Between a touchscreen module, 165 × 108 mm, and the inside of a sheet-metal hood there is a gap of 1 mm, which has to be closed against drips and wiping liquid. The hood's window, concentric with the screen, measures 150 × 94 mm with 4 mm corners, and the part must not show in it; it also holds the screen in place until a plate behind is screwed down, and 200 are needed a year.

A soft frame fills the gap and spreads the clamping force over the glass. The foam must be closed-cell, as open cells would soak up liquid and let it through; with adhesive on both faces it also holds the screen during assembly. It is laser-cut from sheet, which needs no die for 200 pieces.

The foam is 1.5 mm thick, so the 1 mm gap squeezes it by a third: enough to follow small unevenness in the sheet. The outside matches the screen at 165 × 108 mm. The opening is 151 × 95 mm, set back 0.5 mm from the window's edge all round, so a slightly misplaced gasket stays hidden. That leaves a band 7 mm wide at the sides and 6.5 mm at top and bottom.

The part in build123d (millimetres):

```python
"""Screen gasket."""

from build123d import *

WINDOW_W = 150
WINDOW_H = 94
WINDOW_R = 4
SCREEN_W = 165
SCREEN_H = 108
GASKET_T = 1.5

with BuildPart() as part:
    with BuildSketch(Plane.XZ):
        RectangleRounded(SCREEN_W, SCREEN_H, 2)
        RectangleRounded(WINDOW_W + 1, WINDOW_H + 1, WINDOW_R, mode=Mode.SUBTRACT)
    extrude(amount=-GASKET_T)

result = part.part
```
